In a centrifuge, this bowl surrounds the spinning rotor, catches spills and is the first barrier if the rotor breaks, when about 0.5 kg in all flies at 29 m/s. Measured from the rotor's axis at the top of the bowl's rim, the holders sweep a radius of 106 mm down to 100 mm below; an 80 mm motor comes up through the middle and sways, under a rubber cover that sheds spills at a radius of 60 mm and ends 105 mm below the rim; four M4 studs at x ±92, y ±92 clamp the bowl under a deck, with a foam ring 239 to 247 mm across sealing on it. It must hold back 120 ml from the motor, stand 70% ethanol and take a 4.8 x 0.8 mm earth connector, and 3,000 are made a year.

Stainless 304 stands the ethanol and conducts the earth current. Deep drawing gives one seamless piece, with no joint to leak. At 232 mm bore and 109 mm depth the blank is about 1.8 times the bore, which one draw can manage with a 10 mm radius at the floor. The rim's 4 mm radius is 3.2 mm on the die's side, four times the sheet and too sharp for such a draw, so the bowl must be drawn over 8 mm and the rim then struck to 4 mm before trimming.

The bore leaves 10 mm round the holders. The floor rises by 8 mm in a kerb round the motor and so holds back 240 ml, twice the spill. The 92 mm hole leaves 6 mm round the motor for its sway.

The flange is trimmed to 247 mm for the foam, with four ears pierced 4.5 mm for the studs. Sheet of 0.8 mm lets a 4.8 mm tab, cut with one ear, serve directly as the earth terminal. Whether 0.8 mm stops a broken rotor has to be tested.

The part in CadQuery (millimetres):

```python
"""Bowl. The origin lies on the rotor's axis, 176 mm below the top of the rim; PILLARS alone has the axis at y = 25."""

from math import hypot, radians, tan
import cadquery as cq

AXIS_Y = 25
BOWL_R, BOWL_T, BOWL_FLOOR, BOWL_RIM, BOWL_HOLE, FLANGE_R, EAR_HOLE = 116, 0.8, 67, 176, 92, 123.5, 4.5
KERB_R, KERB_H, TAB_REACH, TAB_TURN = 50, 8, 16, 225  # the kerb round the motor holds back 240 ml
PILLARS = [(x, AXIS_Y + y) for x in (-92, 92) for y in (-92, 92)]


def turned(*points):
    """A solid of revolution about z through (r, z), or (r, z, corner radius)."""
    outline = [p[:2] for p in points]
    section = cq.Sketch().polygon(outline + outline[:1])
    for r, z, radius in (p for p in points if len(p) == 3):
        section = section.reset().vertices(cq.selectors.NearestToPointSelector((r, z, 0))).fillet(radius)
    return cq.Workplane("XZ").placeSketch(section.reset()).revolve(360, (0, 0, 0), (0, 1, 0))


def bowl_form(inset, reach):
    """What lies above the bowl's inner face, moved outward by inset."""
    rim, floor, kerb = BOWL_RIM - inset, BOWL_FLOOR - inset, KERB_R - inset * tan(radians(45 / 2))
    return turned((0, floor + KERB_H), (kerb, floor + KERB_H, 5 - inset), (kerb + KERB_H, floor, 4 + inset), (BOWL_R + inset, floor, 10 + inset), (BOWL_R + inset, rim, 4 - inset),
                  (reach, rim), (reach, BOWL_RIM + 20), (0, BOWL_RIM + 20))


ears = [(x, y - AXIS_Y) for x, y in PILLARS]
height = BOWL_RIM - BOWL_FLOOR + 4
base = cq.Workplane("XY", origin=(0, 0, BOWL_FLOOR - 2))

trim = base.circle(FLANGE_R).extrude(height, combine=False)
trim = trim.union(base.polarArray(hypot(*ears[0]), 45, 360, 4).circle(9).extrude(height, combine=False))
trim = (
    trim.edges("|Z")
    .filter(lambda e: abs(hypot(e.Center().x, e.Center().y) - FLANGE_R) < 0.01 and abs(e.Center().y) > 1)
    .fillet(8)
)
tab = (  # earth tab, 4.8 x 0.8
    base.transformed(offset=(*ears[0], 0), rotate=(0, 0, TAB_TURN))
    .center(0, -TAB_REACH / 2)
    .rect(4.8, TAB_REACH)
    .extrude(height, combine=False)
)
bowl = (
    trim.union(tab)
    .cut(base.pushPoints(ears).circle(EAR_HOLE / 2).extrude(height, combine=False))
    .cut(base.circle(BOWL_HOLE / 2).extrude(height, combine=False))
    .intersect(bowl_form(BOWL_T, 150))
    .cut(bowl_form(0, 160))
)

result = bowl
```
